Chips falling on a robot track must not reach its guide rail, which lies 383 to 417 mm from the bed's centre line. The cover is fixed to three brackets 700 mm apart; their top faces are 258 mm above the floor and their outer faces 493 mm from the centre line. Each bracket has M6 threads 18 mm either side of its middle, on top at 435 and 478 mm from the centre line and on the side at heights of 195 and 235 mm. Neighbouring covers share the end brackets. A moving carriage passes below with its top at 245 mm, and the arm's foot passes above at 269 mm. No one steps on it, and 720 are made a year.

Only 24 mm separate the carriage from the arm's foot, and the cover has to live in that gap. A flat top of 2 mm DC01 on the brackets lies 13 mm above the carriage and 9 mm below the foot. Low M6 button heads, 3.3 mm high, still leave 5.7 mm.

The top is 115 mm wide. Its inner edge, 380 mm from the centre line, shades the whole rail and 3 mm beyond it. A top of 110 mm would leave 2 mm of the rail bare to falling chips. The carriage's cable chain bracket, which rises beside it up to 370 mm from the centre line, still passes with 10 mm to spare. One bend turns the outer side down by 105 mm. This skirt closes the flank and makes the long sheet stiff, which a flat strip would not be.

The strip is 1,399 mm long, so it spans two bays and meets its neighbour in the middle of a shared bracket with a 1 mm gap. The bracket begins only 420 mm from the centre line, so this gap alone would let chips through onto the rail. Once the strips are screwed down, adhesive aluminium tape, 25 mm wide and 45 mm long, is stuck over it from the inner edge outward. It ends on the bracket, short of the screw heads, and is renewed whenever a strip has been off. Sixteen 7 mm holes, in four rows of four, leave the M6 screws half a millimetre to every side for the brackets' position. Laser-cutting and one fold need no tooling of their own.

The model, in CadQuery:

```python
"""Cover strip."""

import cadquery as cq

BAY = 700
SHEET, SHEET_R = 2, 2
SEAM, SCREW_Y = 0.5, 18  # gap and screw distance, each side of a joint; tape closes the gap above the rail
STRIP_IN, STRIP_OUT, STRIP_TOP, SKIRT_BOTTOM = 380, 495, 260, 155  # the inner edge lies 3 beyond the rail
STRIP_SCREW_X, SKIRT_SCREW_Z = (435, 478), (195, 235)


def strip_screw_y(span):
    """Screw rows of a strip that spans so far between the middles of its end brackets."""
    ends = span / 2 - SCREW_Y
    return [-ends, ends] + [-SCREW_Y, SCREW_Y] * (span > BAY)


span = 2 * BAY
ys = strip_screw_y(span)
bend = SHEET_R + SHEET  # outside radius

part = (
    cq.Workplane("XZ")
    .moveTo(STRIP_IN, STRIP_TOP)
    .lineTo(STRIP_OUT - bend, STRIP_TOP)
    .tangentArcPoint((bend, -bend))
    .lineTo(STRIP_OUT, SKIRT_BOTTOM)
    .lineTo(STRIP_OUT - SHEET, SKIRT_BOTTOM)
    .lineTo(STRIP_OUT - SHEET, STRIP_TOP - bend)
    .tangentArcPoint((-SHEET_R, SHEET_R))
    .lineTo(STRIP_IN, STRIP_TOP - SHEET)
    .close()
    .extrude(span / 2 - SEAM, both=True)
)

# screw holes in the top and in the skirt
part = (
    part.copyWorkplane(cq.Workplane("XY", origin=(0, 0, STRIP_TOP)))
    .pushPoints([(x, y) for x in STRIP_SCREW_X for y in ys])
    .hole(7, SHEET)
)
part = (
    part.copyWorkplane(cq.Workplane("YZ", origin=(STRIP_OUT, 0, 0)))
    .pushPoints([(y, z) for z in SKIRT_SCREW_Z for y in ys])
    .hole(7, SHEET)
)

result = part
```
